Three struts of a telescope mount stand on each corner of its base box, on a 5 mm stainless deck. The sockets' screws need something to hold in below it. Four corners a mount, 80 a year.

Datum: centre of socket A; x toward the box's end, y toward its long wall.

- Sockets: A (0, 0), B (0, 128), C (140, 128).
- Each has four M8 screws at 30 mm radius, which reach 13 mm below the deck: at 45°, 120°, 180° and 315° for A and B; at 0°, 60°, 135° and 225° for C.
- Tightening: 25 N m. A strut pulls with up to 5 kN.
- A cable grommet for a 32 mm hole passes at A.
- Room: end wall at x = 185, sloping flank from x = -39, both with 7 mm inside bend radius; long wall at y = 161.
- Two of the corners are mirror images.
- The screws go in from above, with no access for nuts.

25 N m draws an M8 screw to about 15 kN. Threads in the 5 mm deck alone would see some 165 MPa of shear, more than 304 stands without yielding. With 13 mm of thread it is about 65 MPa. So I weld a doubler under the deck, 15 mm thick, which also spreads the struts' pull.

One plate of 214 x 201 mm serves all three sockets, and holds their pattern as one piece. It starts 36 mm inboard of A, where the flank's bend has run out, ends where the end wall's bend begins, and reaches the long wall.

It is 304 to weld to the deck, laser-cut with the 32 mm hole only. The twelve threads go right through. They are centred on the deck's own 9 mm holes, drilled 6.8 mm and tapped through them after welding, so they line up. Because everything is through, the same plate turned over fits the mirrored corners. The 32 mm hole at A takes the grommet.

CAD program (build123d, mm):

```python
"""Deck pad. Doubler under the three sockets of a corner, which are screwed into it from above.
The origin is the plate's lower corner, inboard and away from the long wall: socket A is at (36, 40), and the face z = 15 lies against the deck."""

from math import cos, dist, radians, sin
from typing import NamedTuple
from build123d import *

LEAD = 0.5  # lead-in chamfer
GLAND_D = 32
SHEET = 5
BOX_Y = 381
GROMMET_D = 32
PAD_T, PAD_X, PAD_Y = 15, (434, 648), 175
DECK_BOLT_R = 30
DECK_SOCKET_ANGLE = 135
DECK_CAP_TURN = 30
LOW_X = (470, 610)
LOW_Y = (215, 343)
LOW_CAPS = (-1, -1, 1)
PITCH = {3: 0.5, 4: 0.7, 5: 0.8, 6: 1, 8: 1.25, 10: 1.5, 12: 1.75, GLAND_D: 1.5}  # by thread diameter; the last is for cable glands, of which this plate has none
UP = (0, 0, 1)
BOTH = (1, -1)


class Holes(NamedTuple):
    """Like holes: their mouths, the way these face, and a counterbore (diameter, depth) if they have one."""
    name: str
    at: list
    d: float
    depth: float
    kind: str = "drilled"
    through: bool = False
    sink: tuple = (0, 0)
    up: tuple = UP

    @property
    def core(self):
        """Diameter and depth of the drilled hole under a thread or a reamed seat."""
        if self.kind == "tapped":
            return round(self.d - PITCH[self.d] + 0.01, 1), self.depth + 2.5 * PITCH[self.d]
        return self.d - 0.15, self.depth + 1.5

    def mouths(self, below=0):
        return [Plane(Vector(p) - Vector(self.up) * below, z_dir=self.up).location for p in self.at]

    def seats(self, frame=Location()):
        """Where the heads of its screws bear."""
        return [frame * place for place in self.mouths(self.sink[1])]


def drill(*patterns):
    """Cuts hole patterns into the part that is being built."""
    for holes in patterns:
        blind = {"tapped": [(holes.d, holes.depth), holes.core], "reamed": [(holes.d, holes.core[1])]}
        steps = [*([holes.sink] if holes.sink[0] else []), *(blind[holes.kind] if holes.kind in blind and not holes.through else [(holes.d, holes.depth)])]
        tops = [0, *(depth for _, depth in steps)]
        with BuildPart(mode=Mode.PRIVATE) as hole:
            revolve(section([(0, 0), *(p for (d, depth), top in zip(steps, tops) for p in ((d / 2, -top), (d / 2, -depth))), (0, -tops[-1])]), Axis.Z)
        with Locations(*holes.mouths()):
            add(hole.part, mode=Mode.SUBTRACT)


def polar(r, angle, z=0):
    return (r * cos(radians(angle)), r * sin(radians(angle)), z)


def section(points, chamfers=(), size=LEAD):
    """Half section of a turned piece from (radius, height) points; the listed corners are chamfered."""
    with BuildSketch(Plane.XZ) as half:
        with BuildLine():
            Polyline(*points, close=True)
        make_face()
        if chamfers:
            chamfer([v for v in half.vertices() if any(dist((v.X, v.Y), points[k]) < 1e-6 for k in chamfers)], size)
    return half.sketch


LOW_SOCKETS = [(LOW_X[0], LOW_Y[0]), (LOW_X[0], LOW_Y[1]), (LOW_X[1], LOW_Y[1])]


def deck_socket_bolts(z):
    return [polar(DECK_BOLT_R, j * DECK_SOCKET_ANGLE, z) for j in BOTH]


def deck_cap_bolts(z, hand=1):
    """They stand where a straight key passes the strut, which leans toward -y, or for the other hand toward +y."""
    return [polar(DECK_BOLT_R, hand * DECK_CAP_TURN * k, z) for k in (0, 2)]


def deck_bolts(z, about=(0, 0)):
    """The screws of the three lower sockets of a corner."""
    return [(x + cap * u - about[0], y + v - about[1], z) for (x, y), cap in zip(LOW_SOCKETS, LOW_CAPS) for u, v, _ in (*deck_socket_bolts(0), *deck_cap_bolts(0))]


PAD_HOLES = [
    Holes("socket screws", deck_bolts(PAD_T, (PAD_X[0], PAD_Y)), 8, PAD_T, "tapped", True),
    Holes("cable way", [(LOW_X[0] - PAD_X[0], LOW_Y[0] - PAD_Y, PAD_T)], GROMMET_D, PAD_T, through=True),
]

with BuildPart() as pad:
    Box(PAD_X[1] - PAD_X[0], BOX_Y - SHEET - PAD_Y, PAD_T, align=Align.MIN)
    drill(*PAD_HOLES)

result = pad.part
```
